This is the cover under which a servo motor's signal cable enters the encoder's room. It holds the cable and closes the opening against water jets. 100,000 a year.

It sits on a flat metal face. From the centre of an 11 mm wire hole, x rearward, M3 threads lie at (-5, 9) and (5, -9), a little over 4 mm deep; they run through the wall into the encoder's room. The face ends 9.8 behind the centre and 19.5 in front of it, and is flat for 17 to each side. Nothing may stand more than 20 above it.

The cable is 5.5 across and leaves forward at y = -5.5, its axis 6.5 above the face. On it are a rubber grommet with a neck 7.1 across and 1.9 long and, 1 mm behind that neck, a crimp ring whose flange is 1.2 thick, 9.7 wide and 10.25 high. A 50 N pull, or a twist, must end in that flange. Five 1 mm wires turn from the hole into the cable. The gasket is 1.5 thick and works at 1.2. The cover is lowered over cable and wires.

Space behind the wire hole is short, so the outlet is only 17 mm long and ends 8.5 behind the centre. It is 25 wide and 12 high. The diagonal screws help: the cable passes in front of one and beside the other, and the wires keep the middle.

Flame-retardant glass-filled nylon is injection moulded with 1.6 mm walls and 2 degrees of draft. The notch for the cable opens downward, so the part drops over finished wiring and squeezes the grommet.

Two ribs from the roof hold the flange in 1.25 mm grooves, with 0.8 mm of grip on each side. A 50 N pull makes about 3 MPa there. The flange is square, so it can't turn.

The screw seats lie at 8.3 mm and are open to two corners, which draws cleanly from the mould. With M3 x 14 screws, 4.5 mm reaches into the wall. Removable thread locker must seal these threads, or water would follow the screws into the encoder's room. Collars 1.2 mm long land on metal and stop the gasket's squeeze.

CAD program (build123d, mm):

```python
"""Feedback outlet.

x and y start at the wire hole's centre; z = 0 is the outlet's underside, 1.2 above the metal face.
"""

from math import copysign, radians, tan
from build123d import *

PLASTIC_DRAFT = 1
RIB_DRAFT = 0.5
CLEAR = {2: 2.4, 2.5: 2.9, 3: 3.4}
GASKET_SET = 1.2
STOP_WALL = 0.85
OUTLET_WALL = 1.6
LEAD_H = 5.3
FEEDBACK_D = 5.5
GROMMET_WALL = 0.6
NOTCH_DRAFT = 2
CRIMP_X = 2.9
CRIMP_T = 1.2
CRIMP_EAR = 2.1
CRIMP_PLAY = 0.05
ANCHOR_CLEAR, ANCHOR_W, ANCHOR_BACK = 1.3, 2.2, 1.4  # ribs that hold the ears
FEEDBACK_L, FEEDBACK_W, FEEDBACK_H, FEEDBACK_DRAFT = 17, 25, 12, 2
FEEDBACK_SCREWS = [(-5, 9), (5, -9)]
FEEDBACK_SEAT = 8.3
FEEDBACK_LEAD_Y = -5.5
ON_FLOOR = (Align.CENTER, Align.CENTER, Align.MIN)


def slope(angle):
    return tan(radians(angle))


def feedback_outline(inset=0):
    with BuildSketch() as outline:
        RectangleRounded(FEEDBACK_L - 2 * inset, FEEDBACK_W - 2 * inset, 2.5 - inset)
    return outline.sketch


FEEDBACK_ENTRY = (0.1 - FEEDBACK_L / 2, FEEDBACK_LEAD_Y)


def arch_outline(radius):
    """Round over the lead and open downward, so that an outlet is lowered over the finished wiring."""
    spread = LEAD_H * slope(NOTCH_DRAFT)
    with BuildSketch() as arch:
        with BuildLine():
            Polyline((-radius, LEAD_H), (-radius - spread, 0), (radius + spread, 0), (radius, LEAD_H))
            CenterArc((0, LEAD_H), radius, 0, 180)
        make_face()
    return arch.sketch


def lead_notch(entry, lead_d):
    with BuildPart() as notch:
        with BuildSketch(Plane.YZ.offset(entry[0] - 1)):
            with Locations((entry[1], 0)):
                add(arch_outline(lead_d / 2 + GROMMET_WALL))
        extrude(amount=CRIMP_X + 1)
    return notch.part


def ear_ribs(entry, lead_d, top):
    """Two grooved ribs hold the crimp ring's ears from the front and from behind"""
    x, y = entry
    with BuildPart() as ribs:
        with BuildSketch(Plane.XY.offset(top)):
            with Locations(*[(x, y + side * (lead_d / 2 + ANCHOR_CLEAR + ANCHOR_W / 2)) for side in (-1, 1)]):
                Rectangle(CRIMP_X + CRIMP_T + ANCHOR_BACK, ANCHOR_W, align=(Align.MIN, Align.CENTER))
            with Locations((x + CRIMP_X + CRIMP_T / 2, y)):
                Rectangle(CRIMP_T + CRIMP_PLAY, lead_d + 2 * (CRIMP_EAR + CRIMP_PLAY), mode=Mode.SUBTRACT)
        extrude(amount=-top, taper=RIB_DRAFT)
    return ribs.part


def feedback_room():
    """The feedback outlet's inside, between two screw columns"""
    with BuildPart() as room:
        extrude(feedback_outline(OUTLET_WALL), FEEDBACK_H - OUTLET_WALL, taper=FEEDBACK_DRAFT)
        extrude(feedback_corners(4.6), -FEEDBACK_H, taper=PLASTIC_DRAFT, mode=Mode.SUBTRACT)
        add(ear_ribs(FEEDBACK_ENTRY, FEEDBACK_D, FEEDBACK_H), mode=Mode.SUBTRACT)
    return room.part


def feedback_corners(radius):
    """Two corners of the feedback outlet's top, round its screws."""
    with BuildSketch(Plane.XY.offset(FEEDBACK_H)) as corners:
        with Locations(*[(x + copysign(3, x), y + copysign(3, y)) for x, y in FEEDBACK_SCREWS]):
            RectangleRounded(2 * radius + 6, 2 * radius + 6, radius)
    return corners.sketch


with BuildPart() as outlet:
    extrude(feedback_outline(), FEEDBACK_H, taper=FEEDBACK_DRAFT)
    fillet(outlet.edges().group_by(Axis.Z)[-1], 0.8)
    add(feedback_room(), mode=Mode.SUBTRACT)
    # screw seats, open to two corners
    extrude(feedback_corners(3.3), FEEDBACK_SEAT - FEEDBACK_H, taper=PLASTIC_DRAFT, mode=Mode.SUBTRACT)
    # stop collars and screw holes
    with Locations(*[(x, y, -GASKET_SET) for x, y in FEEDBACK_SCREWS]):
        Cylinder(CLEAR[3] / 2 + STOP_WALL, GASKET_SET, align=ON_FLOOR)
        Cone(CLEAR[3] / 2, CLEAR[3] / 2 - 0.1, GASKET_SET + FEEDBACK_SEAT, align=ON_FLOOR, mode=Mode.SUBTRACT)
    add(lead_notch(FEEDBACK_ENTRY, FEEDBACK_D), mode=Mode.SUBTRACT)

result = outlet.part
```
